Job: carry the vacuum chuck of a wafer lift table, and bring it its vacuum.

All heights are from the underside of the table's arm, on the chuck's vertical axis.
- Arm: 10.5 mm thick, bore 8 mm. An M3 set screw comes in from the front at 5.25 mm.
- Chuck hub: its underside must sit at 46 mm. It is 8 mm thick, bore 8 mm, with an M3 set screw from the right at 50 mm and a second screw from the front.
- Chuck: on top of the hub, with a socket 8 mm across and 6 mm deep. An O-ring for an 8 mm shaft seals at the joint between the two.
- Vacuum: -80 kPa, from a hose fitting with an M5 stud 3 mm long, screwed in from below.

If the chuck meets an obstacle, the lift can push with 250 N before it stalls. Clean room, alcohol wipes. We build 60 a year.

One turned piece can be both post and pipe. Its ends are 7.98 mm across, a slip fit in the 8 mm bores and a smooth surface for the O-ring. Between them the stem is 12 mm thick, from 10.5 to 46 mm, so one shoulder rests on the arm and the other carries the hub. Each shoulder has 63 mm² of face, so a 250 N stall, pushing centrally, presses with only 4 MPa.

The top is at 59.5 mm, 0.5 mm short of the socket's floor, so the hub seats on the shoulder and not on the stem's end.

The passage is 4.2 mm, which is also the tapping size for M5. One drill size therefore makes both airway and port, and drilling from both ends halves the depth. The port is 4 mm deep for the 3 mm stud.

Flats 0.5 mm deep face the two set screws, so the stem cannot turn or lift out, and their burrs stay off the fitted diameter. The hub's second screw has no flat: it bears on the 7.98 mm round, where a burr could bind the hub when it is drawn off, so tighten it last and only lightly. I choose 303 stainless, passivated: it turns well and takes the wiping without a coating on the fits.

CAD program (CadQuery, mm):

```python
"""Table stem."""

import cadquery as cq

PITCH = {2: 0.4, 2.5: 0.45, 3: 0.5, 4: 0.7, 5: 0.8, 8: 1}


def width(span):
    return span[1] - span[0]


FLAT, FLAT_L = 0.5, 3.5  # depth and length of the flat under a set screw
PORT_D = 5
PORT_DEPTH = 4
SLIP = 0.02
CHUCK_H = 8
CHUCK_SOCKET = 6
HUB_H = 8
SPINDLE_D = 8
TABLE_TOP, TABLE_LIFT, OVERRUN = 229, 27, 1.5  # the buffers lie this far beyond both working heights
TABLE_RANGE, TABLE_BUFFER = (-OVERRUN, TABLE_LIFT + OVERRUN), (17, 22, 2)  # urethane rings round the screw: bore, diameter, height
LEAD_THREAD_Z = (160, 209)
NUT_FLANGE = (22, 3.5)
SCREW_POST_Z = (126, 208)
POST_LUG_Z = (153, LEAD_THREAD_Z[0])
TABLE_ARM_Z = (POST_LUG_Z[1] + TABLE_BUFFER[2] + OVERRUN + NUT_FLANGE[1], SCREW_POST_Z[1] - TABLE_BUFFER[2] - TABLE_RANGE[1])
STEM_D, STEM_NOSE = 12, HUB_H + CHUCK_SOCKET - 0.5  # the chuck's hub seats on its shoulder

seat = TABLE_TOP - CHUCK_H - HUB_H - TABLE_ARM_Z[0]
top = seat + STEM_NOSE
arm_h = width(TABLE_ARM_Z)
flat_depth = SPINDLE_D / 2 + FLAT  # from the flat out to clear of the spindle

spindle = (
    cq.Workplane("XY")
    .circle((SPINDLE_D - SLIP) / 2)
    .extrude(top)
    .faces("<Z or >Z")
    .edges()
    .chamfer(0.3)
)
stem = cq.Workplane("XY", origin=(0, 0, arm_h)).circle(STEM_D / 2).extrude(seat - arm_h)

# M5 air port, with a drilled airway
port = cq.Workplane("XY").circle(PORT_D / 2).extrude(PORT_DEPTH)
airway = cq.Workplane("XY").circle((PORT_D - PITCH[PORT_D]) / 2).extrude(top)

chuck_flat = cq.Workplane("XY", origin=(SPINDLE_D / 2 - FLAT, 0, seat + HUB_H / 2)).box(
    flat_depth, SPINDLE_D, FLAT_L, centered=(False, True, True)
)
arm_flat = cq.Workplane("XY", origin=(0, -SPINDLE_D, arm_h / 2)).box(
    SPINDLE_D, flat_depth, FLAT_L, centered=(True, False, True)
)

result = spindle.union(stem).cut(port).cut(airway).cut(chuck_flat).cut(arm_flat)
```
